Under each motor of a small quadcopter sits a housing that is also its landing foot. In mm: radii from the motor's axis, z from the ground, angles from outboard.
- Motor: 8.5 can, up to 127 °C, lower end at z 19.2. Fitting a propeller pushes it down with 80 N. Warm air and two 0.7 leads leave here.
- Motor head above: 16 across, lower edge z 35.5. Ribs inside it grip the motor and hang to z 30, radius 7.0 at the edge.
- Arm: enters inboard, 6.7 wide, down to z 20.5, and runs in to 5.5 from the axis. It is open below, with about 4 between its walls. A neck up to 7.1 wide rises from it to the head. Its screw boss ends at z 22, 14.4 inboard, for a 1.4 x 6 screw.
- Guard collar, pushed up from below: bore radius 8.23 at z 23.2, 7.89 at z 35.5. Notches 5.4 wide at ±72° seat at z 25.95; its ends are at ±120°. Barbs hook over the top rim.
- Rubber pad 8 x 1 on the ground.
- Landing: 17 N upward.
- 400,000 a year.

The housing takes a landing, a press load and a clip-on guard. A cup of ABS, injection moulded with walls of 1.2 mm that thin to 0.9 mm at the rim, suits all of that, but not the motor's heat. It slides up over the head's ribs, and its rim butts on the head, so the 17 N goes up the wall and not through the screw.

The outside is widest at z 26, radius 8.2 mm, and narrows to 8.03 mm at the rim. The collar's bore is 0.15 mm smaller there and grips. Two square lugs at ±72° stop the guard, and upright ribs at ±123° keep it from turning.

Inside, three ribs stop 0.3 mm below the motor and take the load while a propeller is pressed on. If the motor slides down onto them, the head's grip keeps it there, and its hot end then stays against ABS, which softens near 100 °C. Their contact is about 2.5 mm², so 80 N gives 32 MPa. They also stand only 0.15 mm from the hot can. At 127 °C ABS ribs soften where the motor rests on them, so the housing must be moulded in a heat-resistant PC-ABS instead, with a Vicat point of 130 °C like the head's. That is only 3 °C above the motor, so the pressure and the heat both need a test in it.

An inboard duct leads the wires to the arm, and its openings let the warm air out. A lug 1.6 mm thick, on a gusset, takes the screw.

The part in CadQuery (millimetres):

```python
"""Lower pod."""

import math
import cadquery as cq

WALL = 1.0
DRAFT = 1.0
FINE = 0.6
STACK = 0.3
CLEAR = 1.7
MOTOR_D = 8.5
MOTOR_L = 20.0
MOTOR_TOP = 39.2
POD_R = 8.2
POD_WIDEST = 26.0
POD_SEAM = 35.5
FOOT_R = 4.3
PAD_H = 1.0
POD_KNEE = 12.4
SCOOP_R, SCOOP = 7.3, [(2.2, 0), (2.6, 13), (3.6, 17.5), (6.2, 20.2), (10, 22.6)]  # radius of the recess in the outer face, and its edge (x, z)
DUCT = [(6.8, -9.8, 3.2), (12.5, -11.6, 4.2), (POD_WIDEST, -11.85, 4.75), (POD_SEAM, -11.65, 4.6)]  # lead duct: z, end, half width
DUCT_TOP, DUCT_STEP, DUCT_NOTCH = 32.3, -7.4, (-9.6, -8.5, 30.0)
DUCT_WINDOW, DUCT_BEVEL = (1.2, 8.2, 15.6), 0.8  # half width, from, to
DUCT_OUTLET, POD_WALL = (-8.4, -6.6, -1.9, 1.9), 1.2  # in the duct's floor, for the motor's cooling air
LUG_AT, LUG_W, LUG_TOP = 72, 5.2, 30.3
FIN_AT = 123
FIN_R = 9.8
NECK_HALF = 3.35
EAR_HALF = 1.85
EAR_T = 1.6
CHEEK_END, GUSSET, GUSSET_Z = -5.5, -12.8, 16.5  # the arm's walls run on under the neck; a gusset carries the screw lug
REST_RIBS, REST_R, REST_TOP = (0, 120, -120), 3.2, 23.0  # ribs that carry and centre the motor's end cap
POD_SCREW = -14.4
POD_SCREW_Z = 22.0
COLLAR_OUT = 9.6
COLLAR_Z = 23.2
ARM_BOTTOM = (22.0, 20.5)


def lean(height, angle=DRAFT):
    return abs(height) * math.tan(math.radians(angle))


def slab(plane, profile, half):
    """A side view drawn out to both sides of its plane."""
    return cq.Workplane(plane).polyline(profile).close().extrude(half, both=True)


def block(outline, z0, z1, angle=DRAFT):
    """The rectangle (x0, x1, y0, y1) at z0, drawn to z1 with that draft; a negative draft widens it."""
    x0, x1, y0, y1 = outline
    d = lean(z1 - z0, angle)
    side = slab("XZ", [(x0, z0), (x1, z0), (x1 - d, z1), (x0 + d, z1)], 30)
    front = slab("YZ", [(y0, z0), (y1, z0), (y1 - d, z1), (y0 + d, z1)], 30)
    return side.intersect(front)


def turned(profile):
    """A profile (r, z) revolved about z, with its seam on -x."""
    return cq.Workplane("XZ").polyline([(-r, z) for r, z in profile]).close().revolve(360, (0, 0, 0), (0, 1, 0))


def peg(d, z0, z1, angle=DRAFT):
    """A round boss or core pin of diameter d at z0."""
    return turned([(0, z0), (d / 2, z0), (d / 2 - lean(z1 - z0, angle), z1), (0, z1)])


def spin(body, angle):
    return body.rotate((0, 0, 0), (0, 0, 1), angle)


def cup(wall=0.0):
    """The lower pod's round body and lead duct; with a wall, the room in them."""
    thick, over, taper = POD_WALL * wall, 1 if wall else 0, FINE if wall else DRAFT
    top = POD_R - thick + (1 if wall else -1) * lean(POD_SEAM - POD_WIDEST, taper)
    foot, knee = (FOOT_R - 0.7 * wall, PAD_H + wall), (POD_R - thick - lean(POD_WIDEST - POD_KNEE, taper), POD_KNEE + 0.2 * wall)
    scoop_knee = PAD_H + (POD_KNEE - PAD_H) * (SCOOP_R - FOOT_R) / (POD_R - FOOT_R)
    scoop = slab("XZ", [*((x - wall, z + wall) for x, z in SCOOP), (12, SCOOP[-1][1] + wall), (12, wall)], 12)
    scoop = scoop.cut(peg(2 * (SCOOP_R - 1.05 * wall - lean(scoop_knee)), 0, POD_WIDEST, -DRAFT))

    sections = []
    for k, (z, end, half) in enumerate(DUCT):
        if wall and k == len(DUCT) - 1:
            end, half = DUCT[-2][1] - 0.2, DUCT[-2][2] + 0.17
        x, y = end + 1.1 * wall, half - thick
        height = z + wall * (k == 0) + over * (k == len(DUCT) - 1)
        section = (
            cq.Sketch()
            .polygon([(x, -y), (-2.5, -y), (-2.5, y), (x, y), (x, -y)])
            .vertices("<X")
            .fillet(1.3 - 0.8 * wall)
        )
        sections.append(section.moved(cq.Location((0, 0, height))))
    duct = cq.Workplane("XY").placeSketch(*sections).loft(ruled=True)

    body = turned([(0, foot[1]), foot, knee, (POD_R - thick, POD_WIDEST), (top, POD_SEAM + over), (0, POD_SEAM + over)])
    return body.cut(scoop).union(duct)


def neck_slot():
    """The gap in the duct that takes the arm's end and the neck that rises from it to the motor head. Below the parting its sides lean for the tool's shut-off."""
    sill = ARM_BOTTOM[1] - STACK
    narrow, wide = ((POD_SCREW - 4, CHEEK_END + STACK, -half, half) for half in (NECK_HALF + 0.05, NECK_HALF + 0.05 + lean(POD_WIDEST - sill, 3)))
    return block(narrow, sill, POD_SEAM + 1, -3).intersect(block(wide, sill, POD_SEAM + 1, -FINE))


def duct_window():
    half, low, high = DUCT_WINDOW
    return block((-13, -8.6, -half, half), low, high, 0)


can, ledge = MOTOR_D / 2, MOTOR_TOP - MOTOR_L - STACK
rib = slab("XZ", [(REST_R - lean(ledge), 0), (POD_R, 0), (POD_R, REST_TOP), (can + 0.8, REST_TOP), (can + 0.2, REST_TOP - 1.2), (can + 0.15, ledge), (REST_R, ledge)], 1)
rib = rib.intersect(block((0, POD_R, -0.45, 0.45), REST_TOP, PAD_H, -FINE))
rests = cq.Workplane("XY")
for angle in REST_RIBS:
    rests = rests.add(spin(rib, angle))
rests = rests.combine().intersect(cup(WALL / 2))

lug = block((POD_R - 0.9, 11, -LUG_W / 2, LUG_W / 2), POD_WIDEST, LUG_TOP).intersect(
    turned([(0, POD_WIDEST), (COLLAR_OUT, POD_WIDEST), (COLLAR_OUT - 0.1, LUG_TOP - 0.5), (COLLAR_OUT - 0.6, LUG_TOP), (0, LUG_TOP)])
)

pod = cup()
for angle in (LUG_AT, -LUG_AT):
    pod = pod.union(spin(lug, angle))
for angle in (FIN_AT, -FIN_AT):
    for z in (POD_SEAM, COLLAR_Z):
        pod = pod.union(spin(block((POD_R - 1, FIN_R, -0.6, 0.6), POD_WIDEST, z, FINE), angle))
pod = (
    pod.cut(cup(WALL))
    .cut(neck_slot())
    .cut(duct_window())
    .cut(block(DUCT_OUTLET, DUCT[0][0], DUCT[0][0] + WALL, 0))
)

# the screw lug, up between the arm's walls
wall, under = DUCT[2][1] + 1.15, POD_SCREW_Z - EAR_T
ear = (
    cq.Workplane("XY", origin=(0, 0, POD_SCREW_Z))
    .moveTo(wall, -EAR_HALF)
    .lineTo(POD_SCREW, -EAR_HALF)
    .threePointArc((POD_SCREW - EAR_HALF, 0), (POD_SCREW, EAR_HALF))
    .lineTo(wall, EAR_HALF)
    .close()
    .moveTo(POD_SCREW, 0)
    .circle(CLEAR / 2)
    .extrude(-EAR_T)
)
gusset = slab("XZ", [(GUSSET, under), (wall - 0.8, GUSSET_Z), (wall, GUSSET_Z), (wall, under)], EAR_HALF)
gusset = gusset.intersect(block((GUSSET, 0, -EAR_HALF, EAR_HALF), under, 0))
pod = pod.union(ear).union(gusset)

pod = pod.cut(block((-14, DUCT_STEP, -6, 6), DUCT_TOP, POD_SEAM + 1, -DRAFT))
pod = pod.cut(block((*DUCT_NOTCH[:2], -6, 6), DUCT_NOTCH[2], POD_SEAM, -DRAFT))
for s in (1, -1):  # bevels on the duct's cheeks
    edge = s * DUCT[-1][2]
    bevel = slab("YZ", [(edge - s * DUCT_BEVEL / 2, DUCT_TOP), (edge + s * DUCT_BEVEL / 2, DUCT_TOP), (edge + s * DUCT_BEVEL / 2, DUCT_TOP - 2 * DUCT_BEVEL)], 4)
    pod = pod.cut(bevel.translate((DUCT_STEP - 4, 0, 0)))

result = pod.union(rests)
```
